A rigid cuff holds a patient's thigh, about 440 mm round, from behind. This part lines it, and is all that the skin feels there.

- The cuff is an aluminium hoop, 50 mm wide, open to the front. Inside, its arms are 146 mm apart and its flat back is 26 mm wide, joined by bends of 60 mm radius. The arms end 75 mm ahead of the back's inner face.
- The limb needs 140 mm between the lined arms.
- Two screws lie flush in the middle of the back, and one more ends flush inside each arm, 8 mm from its tip. None of them, nor any edge of the hoop, may touch the limb.
- The leg presses with 240 N steadily and 1330 N at worst, on the shortest thigh, where the cuff sits 210 mm below the hip.

It is wiped down between patients and must not shift. Make 120 a year.

Between 146 mm of hoop and 140 mm of limb there are 3 mm a side, so the lining is padded webbing 3 mm thick. It is cut by laser as a plain strip about 244 mm long, shaped over a form to the hoop's curve, and bonded in, so that it cannot creep.

It is 64 mm wide on a 50 mm hoop. The 7 mm that stand over on each side keep the metal's edges off the skin. At the tips it runs 2 mm past the hoop for the same reason.

There is no hole or slot anywhere. The screws in the back and in the arms stay covered, and a wipe finds nothing to catch on.

Spread over 140 x 64 mm, the steady 240 N press with 27 kPa, and the worst 1330 N with 148 kPa. A band only as wide as the hoop would raise both by more than a quarter.

The model, in build123d:

```python
"""Small thigh band. The origin is in the middle of the limb, 73 mm ahead of the inner face of the hoop's back; x points forward and z up the limb."""

import math
from build123d import *

UP = (0, 0, 1)
BOTH = (1, -1)
SPARE_CUFFS = {"Small calf": 53, "Small thigh": 70, "Large thigh": 90, "Outsize thigh": 100}  # the radius of the limb that each size of cuff takes
BAND_T = 3
BAND_W = 64
HOOP_T = 5
HOOP_FLAT = 13
SWIVEL_X = -6


def outline(corners):
    """A sketch through corners (x, y) or (x, y, radius)."""
    points, ends, edges = [Vector(*c[:2]) for c in corners], [], []
    for k, corner in enumerate(corners):
        here, radius = points[k], corner[2] if len(corner) > 2 else 0
        back, on = (points[k - 1] - here).normalized(), (points[(k + 1) % len(points)] - here).normalized()
        half = math.radians(back.get_angle(on)) / 2
        run = radius / math.tan(half)
        crown = here + (back + on).normalized() * (radius / math.sin(half) - radius) if radius else None
        ends.append((here + back * run, crown, here + on * run))
    for (start, crown, end), (following, _, _) in zip(ends, ends[1:] + ends[:1]):
        if crown is not None:
            edges.append(Edge.make_three_point_arc(start, crown, end))
        if (following - end).length > 1e-5:
            edges.append(Edge.make_line(end, following))
    return Face(Wire(edges))


def strip(path, thickness):
    """The section of a bent strip whose middle runs through path: (x, y) at the ends, (x, y, radius) at each bend."""
    points, sides = [Vector(*p[:2]) for p in path], []
    ways = [(b - a).normalized() for a, b in zip(points, points[1:])]
    for side in BOTH:
        corners = []
        for k, point in enumerate(points):
            before, after = ways[max(k - 1, 0)], ways[min(k, len(ways) - 1)]
            mitre = Vector(UP).cross(before + after) / (1 + before.dot(after))
            radius = path[k][2] - side * math.copysign(thickness / 2, before.cross(after).Z) if len(path[k]) > 2 else 0
            corners.append((*tuple(point + mitre * side * thickness / 2)[:2], radius))
        sides += corners[::side]
    return outline(sides)


def prism(sketch, start, end, mode=Mode.ADD, plane=Plane.XY):
    extrude(plane.offset(start) * sketch, end - start, dir=plane.z_dir, mode=mode)


def cup_path(limb, out, tip):
    """Round the back of a limb, and so far out from it."""
    r, flat = limb + out, min(HOOP_FLAT, limb + BAND_T - 8 * HOOP_T)  # the rolls bend no tighter than eight thicknesses
    return [(tip, r), (-r, r, r - flat), (-r, -r, r - flat), (tip, -r)]


def band_path(limb):
    return cup_path(limb, BAND_T / 2, SWIVEL_X + 10)


limb = SPARE_CUFFS["Small thigh"]

with BuildPart() as band:
    prism(strip(band_path(limb), BAND_T), -BAND_W / 2, BAND_W / 2)

result = band.part
```
